On a small robot, a coil spring presses the tail of each wheel's arm down. This post stands on the base, passes through the tail and holds the spring's upper end. Heights are from the base's top face.

- Base: 5 mm plate with a 6.6 hole; a screw comes from below.
- Tail: 10 thick, top face at 28 at rest, moving 13.6 up and down. The post passes its slot, 11 x 19.
- Spring: 30 outside, 24 inside, upper end at 98. It is slipped on from the foot.
- A rubber ring, 18 outside, 10 bore and 4 thick, ends the upward travel with its underside at 42. A second one lies on the base round the post.
- Wheel cover's roof: 107.
- Pull on the post: up to 212 N, upward.

Make 300 a year.

One turned piece can be stem, stop and spring seat at once. At 300 a year it comes complete off a lathe with driven tools, from free-cutting steel bar: tapped, its flats milled, parted off at the head and zinc plated.

The stem is 10 mm, to suit the rubber rings, and has 0.5 mm on each side in the tail's slot. At 46 mm it steps out to 18 and backs the upper ring over nearly its whole face.

Above that a cone leads the spring on to a 23 mm pilot, 0.5 mm clear of the coils all round. A head 31 across and 4 thick holds the spring at 98 and ends at 102, 5 mm under the roof.

An M6 thread, 13 deep, takes the screw in the foot. The stem's wall round it has 50 mm², so 212 N gives only 4 MPa; the neighbours set the diameters, not strength.

The head has two milled flats, 27 mm across, for a spanner that holds the post while its screw is turned, before the wheel cover goes on. Round all over, the post could turn with the screw: at a friction of 0.14, each newton of the screw's pull drags it round with 0.59 N mm in the thread, and the foot grips the base with only 0.55 N mm. At the flats, the head still covers half the spring's wire.

CAD program (FreeCAD, mm):

```python
"""Spring post."""

import math
import FreeCAD as App
import Part
from FreeCAD import Vector

PITCH = {3: 0.5, 4: 0.7, 5: 0.8, 6: 1.0, 8: 1.25, 12: 1.75}
DRILL_POINT = 140
BASE_Z = 88
BASE_T = 5
FLOOR = BASE_Z + BASE_T
PIVOT_Z = 64
TAIL_TOP = 57
SPRING_D = 30
SPRING_WIRE = 3
SPRING_FITTED = 70
SPRING_Z = PIVOT_Z + TAIL_TOP
BUFFER_D, BUFFER_T, BUMP_Z, STEM_D = 18, 4, 135, 10


def tap_drill_depth(d, depth):
    return depth + math.ceil(3 * PITCH[d])


def tapped(d, depth):
    """A blind thread, with its tap drill three pitches deeper."""
    core, deep = (d - PITCH[d]) / 2, tap_drill_depth(d, depth)
    tip = deep + core / math.tan(math.radians(DRILL_POINT / 2))
    return turned([(0, 0), (d / 2, 0), (d / 2, depth), (core, depth), (core, deep), (0, tip)])


def turned(points):
    """A solid of revolution about z from (radius, z) corners."""
    corners = [Vector(r, 0, z) for r, z in points]
    face = Part.Face(Part.makePolygon(corners + corners[:1]))
    return face.revolve(Vector(0, 0, 0), Vector(0, 0, 1), 360)


LEAD_IN = 0.5
HEAD_FLATS = 27  # across the head, for a spanner
CAP_Z, SHOULDER_Z, SPRING_PILOT = SPRING_Z + SPRING_FITTED - FLOOR, BUMP_Z + BUFFER_T - FLOOR, SPRING_D / 2 - SPRING_WIRE - 0.5
SPRING_POST = [(STEM_D / 2 - LEAD_IN, 0), (STEM_D / 2, LEAD_IN), (STEM_D / 2, SHOULDER_Z), (BUFFER_D / 2 - LEAD_IN, SHOULDER_Z), (BUFFER_D / 2, SHOULDER_Z + LEAD_IN),
               (BUFFER_D / 2, CAP_Z - 8), (SPRING_PILOT, CAP_Z - 5), (SPRING_PILOT, CAP_Z), (SPRING_D / 2 + 0.5, CAP_Z), (SPRING_D / 2 + 0.5, CAP_Z + 4)]

part = turned([(0, 0), *SPRING_POST, (0, CAP_Z + 4)])
part = part.cut(tapped(6, 13))
# Two flats hold the post while its screw is turned
for y in (HEAD_FLATS / 2, -HEAD_FLATS / 2 - 10):
    part = part.cut(Part.makeBox(40, 10, 10, Vector(-20, y, CAP_Z - 2)))

result = part.removeSplitter()
Part.show(result)
```
